Design the gripping surface for the first segment of a robot's finger, which closes on boxes, handles and tools that may be oily. It lies on a stiff plastic plate whose flat face measures 12.5 mm along the finger and 14.7 mm across. The plate's edges lean inward toward the object, by 1.9 mm in 1.7 mm at the ends and 1 mm in 2.2 mm at the sides, and the surface should carry them on. The finger can press 1.2 Nm through it, 14 mm from the knuckle, which is 86 N. The yearly number is 36,000.

Oily goods rule out a natural rubber, so the pad is NBR, pressed in a mould with its flat back as the parting face. All other faces lean inward, as the plate's edges do, so the pad leaves the mould without undercuts and has no upright edge to catch on a box.

The load is mild. Inside its rounded edges the gripping face is flat over 8.1 × 12.1 mm, and the dimples take 24 mm² of that; 86 N over the other 74 mm² is 1.2 MPa, where a thin rubber pad carries several. A thickness of 1.3 mm is enough to give a little while keeping the finger slim. The edges round into the gripping face with a radius of 2 mm.

Twenty dimples, four along and five across at 2.4 mm pitch, break up the face and give oil somewhere to go. They are 0.3 mm deep, which leaves 1 mm of rubber beneath them.

The part in CadQuery (millimetres):

```python
"""Long grip pad. X runs along the finger; the pad's flat back lies on the plate's face at z = -0.8, and it grips toward -Z."""

import cadquery as cq

PAD_LENGTHS, PAD_WIDTH, PAD_THICK = {"Long": 13.4, "Medium": 9, "Short": 6}, 15.4, 2.1
CARRIER = 0.8
PAD_DIMPLES = 2.4


def pad_form(length):
    """The pad and the plate that carries it (CARRIER thick) in one piece, from the plate's back at z = 0 down to the gripping face."""
    a, b = length / 2, PAD_WIDTH / 2
    side = (
        cq.Workplane("XZ")
        .polyline([(a, 0), (-a, 0), (-a, -0.4), (1.9 - a, -PAD_THICK), (a - 1.9, -PAD_THICK), (a, -0.4)])
        .close()
        .extrude(b + 1, both=True)
        .edges("|Y and <Z")
        .fillet(2)
    )
    end = (
        cq.Workplane("YZ")
        .polyline([(b, 0), (-b, 0), (1 - b, -PAD_THICK - 0.1), (b - 1, -PAD_THICK - 0.1)])
        .close()
        .extrude(a + 1, both=True)
        .edges("|X and <Z")
        .fillet(2)
    )
    return side.intersect(end)


def grip_pad(length):
    carrier = cq.Workplane("XY").rect(length + 2, PAD_WIDTH + 2).extrude(-CARRIER)
    # poles and seam lie level with the centre, clear of the pad
    dimple = cq.Workplane("XY").sphere(0.8).rotate((0, 0, 0), (1, 0, 0), 90).val()
    dimples = (
        cq.Workplane("XY", origin=(0, 0, -PAD_THICK - 0.5))
        .rarray(PAD_DIMPLES, PAD_DIMPLES, max(int((length - 3.6) / PAD_DIMPLES), 1), 5)
        .eachpoint(lambda loc: dimple.moved(loc), useLocalCoordinates=True)
    )
    return pad_form(length).cut(carrier).cut(dimples)


result = grip_pad(PAD_LENGTHS["Long"])
```
